Needed: 50 covers a year for the foam block that floats an underwater vehicle. The cover gives the block a smooth, visible, knock-proof outside.

Datum: top of the decks, on the centreline, at the line through the two upright thrusters. Sizes in mm.
- Foam, bonded inside: 308 wide; from 212 aft to 204 forward at its foot, 176 aft to 161 forward at its top, 74 high, shoulders R43.
- Side plates: inner faces at ±160.
- Upright thrusters: centred at ±110 across, 97 in diameter, open above and toward the side plates.
- Housing along the centreline: axis 5 up, flanges 57 in radius; it passes out at both ends, 155 aft and 145 forward.
- Sonar body: 63 in diameter, upright, 139 forward and 123 to port, through the top.
- Height: 79 at most, to stay below the sonar's cable fitting.
- Water must enter and air leave freely, so no pressure acts on it. Sun, salt and knocks.

Because the cover floods, it carries no depth pressure and can be a thin shell. At 50 a year an injection mould of this size would not pay, so yellow ASA sheet, which stands sunlight, is drawn down over one tool and then trimmed by router.

Forming sets the shape. All walls lean at least 3° to leave the tool, the shoulders are rounded to 46 mm, and the edges of the thruster notches to 5 mm. The wall is 2.7 mm. Two lobes over the foam are joined by a bridge over the housing, 77 mm above the decks. The sides stand 0.5 mm inside the side plates at the foot, and the rim stands 0.5 mm above the decks.

The notches start at 50.5 mm radius, 2 mm clear of the thrusters, and widen upward with the draft. Arches of 58 mm radius in the end walls clear the flanges by 1 mm. A 64 mm hole passes the sonar. These openings let water in, but alone they would not let all the air out: the arches end 63 mm above the decks and the room inside reaches 74 mm. Air would stay in the top 11 mm of both stern lobes, and at the bow it would have only the 0.5 mm slit round the sonar body to leave by. So three 5 mm vent holes go through the top, just past the foam's ends: 179 mm aft at 100 mm to either side, and 164 mm forward at 100 mm to starboard.

The part in build123d (millimetres):

```python
"""Float skin. The bow is +x and port is +y; the brief's datum lies at x = 19, y = 0, z = 180."""

import functools
import math
from build123d import *

SHEET = 12
HALF_WIDTH = 172
INNER = HALF_WIDTH - SHEET
MID_X = 19  # the upright thrusters, and the middle of the frame
DECK_Z = 168
DECK_TOP = DECK_Z + SHEET
HULL_Z = 185
HULL_BORE = 100
COLLAR_OVER = 7
polar = lambda r, angle: (r * math.cos(math.radians(angle)), r * math.sin(math.radians(angle)))
FLOAT_TOP, FLOAT_HALF, FLOAT_ENDS = 257, INNER - 0.5, (-199, 230)
FLOAT_DRAFT = 3
SKIN, SKIN_GAP = 2.7, 0.5  # the rim stands clear of the decks
LOBE_IN, SHOULDER_R, LOBE_R, END_EDGE_R = 58.5, 46, 22, 15
BOW_KNEE, BOW_CREST, BOW_R = 222, 176, 24  # the sloping ends: where they leave the wall, where they pass over the top
STERN_KNEE, STERN_CREST, STERN_R = 228, -153, 34
CREST_Z = FLOAT_TOP + 8
BRIDGE, BRIDGE_R, BRIDGE_BLEND = (-136, 164), 6, 7
NOTCH_R, NOTCH_MOUTH, NOTCH_EDGE_R = 50.5, 29, 5
ARCH_R = HULL_BORE / 2 + COLLAR_OVER + 1
PAD_R = 50
UPRIGHT_Y = INNER - PAD_R
LEVEL_Y = 99
SONAR_X, SONAR_Y = 158, 123
SONAR_D = 63
SONAR_HOLE = SONAR_D + 1
AIR_HOLE_D = 5
AIR_HOLES = [(MID_X - 179, -100), (MID_X - 179, 100), (MID_X + 164, -100)]  # just past the foam's ends, where air would stay
UP = (Align.CENTER, Align.CENTER, Align.MIN)
CUT = Mode.SUBTRACT


def outline(corners, plane=Plane.XY, soften=fillet):
    """A face through corners (u, v) or (u, v, size), each rounded or chamfered by its size."""
    with BuildSketch(mode=Mode.PRIVATE) as sketch:
        Polygon(*[corner[:2] for corner in corners], align=None)
        for corner in corners:
            if corner[2:] and corner[2]:
                soften(sketch.vertices().sort_by_distance((*corner[:2], 0))[0], corner[2])
    face = sketch.face()
    return plane * (face if face.normal_at().Z > 0 else -face)


def notch_sketch(grow):
    """Round the duct, and open toward the side plate at +y."""
    r, mouth = NOTCH_R + grow, NOTCH_MOUTH + 1.2 * grow
    angle = math.degrees(math.atan2(PAD_R, mouth) - math.acos(r / math.hypot(PAD_R, mouth)))
    touch = Vector(polar(r, angle))
    out = touch + Vector(polar(46, angle + 90))
    with BuildSketch(mode=Mode.PRIVATE) as sketch:
        with BuildLine():
            ThreePointArc((-touch.X, touch.Y), (0, -r), touch)
            Polyline(touch, out, (-out.X, out.Y), (-touch.X, touch.Y))
        make_face()
    return sketch.face()


@functools.cache
def float_body(inset=0, below=0):
    """Two rounded lobes and the bridge between them, less the two notches; inset gives the room inside the skin."""
    low, top = DECK_TOP - below, FLOAT_TOP - inset
    lean = lambda z: (z - DECK_TOP) * math.tan(math.radians(FLOAT_DRAFT)) + inset
    stern, bow = FLOAT_ENDS
    with BuildPart() as lobe:
        extrude(outline([(LOBE_IN + lean(low), low), (FLOAT_HALF - lean(low), low), (FLOAT_HALF - lean(top), top, SHOULDER_R - inset), (LOBE_IN + lean(top), top, LOBE_R - inset)], Plane.YZ), bow + 30, both=True)
        side_view = [(stern + lean(low), low), (bow - lean(low), low), (bow - lean(BOW_KNEE), BOW_KNEE - 0.45 * inset, BOW_R - inset), (BOW_CREST - 1.6 * inset, CREST_Z),
                     (STERN_CREST + 1.6 * inset, CREST_Z), (stern + lean(STERN_KNEE), STERN_KNEE - 0.45 * inset, STERN_R - inset)]
        extrude(outline(side_view, Plane.XZ), HALF_WIDTH, both=True, mode=Mode.INTERSECT)
        flanks = [face for face in lobe.faces() if face.bounding_box().size.X > BRIDGE[1] - BRIDGE[0] and face.center().Z > low + 1]
        fillet([edge for face in flanks for edge in face.edges() if edge.length < FLOAT_HALF], END_EDGE_R - inset)
    with BuildPart() as bridge:  # its port stern quarter, blended into the lobe's flank
        middle = Plane.YZ.offset(sum(BRIDGE) / 2)
        extrude(outline([(LOBE_IN + lean(low), low), (LEVEL_Y, low), (LEVEL_Y, top), (LOBE_IN + lean(top), top, LOBE_R - inset)], middle), BRIDGE[0] - 2 * BRIDGE_BLEND - middle.origin.X, dir=(1, 0, 0))
        extrude(outline([(BRIDGE[0] + lean(low), low), (middle.origin.X, low), (middle.origin.X, top), (BRIDGE[0] + lean(top), top, BRIDGE_R - inset)], Plane.XZ), LEVEL_Y, dir=(0, 1, 0))
        fillet([edge for edge in bridge.edges() if abs(edge.center().X - BRIDGE[0]) < 2 * BRIDGE_R and edge.center().Y > LOBE_IN and edge.bounding_box().size.Z > 1], BRIDGE_BLEND + inset)
        mirror(about=middle)
    with BuildPart() as body:
        add([lobe.part, bridge.part])
        mirror(about=Plane.XZ)
        for side, turn in ((1, 0), (-1, 180)):
            loft([Pos(MID_X, side * UPRIGHT_Y, z) * Rot(0, 0, turn) * notch_sketch(lean(z)) for z in (low - 1, FLOAT_TOP + 1)], mode=CUT)
            fillet([edge for edge in body.edges(Select.NEW) if edge.center().Z > low + 1], NOTCH_EDGE_R - inset)
    return body.part


def arch_sketch(radius):
    """The way for the electronics housing, open below."""
    with BuildSketch(Plane.YZ, mode=Mode.PRIVATE) as sketch, Locations((0, HULL_Z)):
        Circle(radius)
        Rectangle(2 * radius, HULL_Z - DECK_Z, align=(Align.CENTER, Align.MAX))
    return sketch.sketch


with BuildPart() as skin:
    add(float_body(0, -SKIN_GAP))
    add(float_body(SKIN, 10), mode=CUT)
    for x in BRIDGE:
        extrude(Pos(x, 0, 0) * arch_sketch(ARCH_R), 10, both=True, mode=CUT)
    with Locations((SONAR_X, SONAR_Y, DECK_TOP)):
        Cylinder(SONAR_HOLE / 2, FLOAT_TOP - DECK_TOP, align=UP, mode=CUT)
    with Locations(*[(x, y, FLOAT_TOP) for x, y in AIR_HOLES]):
        Cylinder(AIR_HOLE_D / 2, 4 * SKIN, mode=CUT)

result = skin.part
```
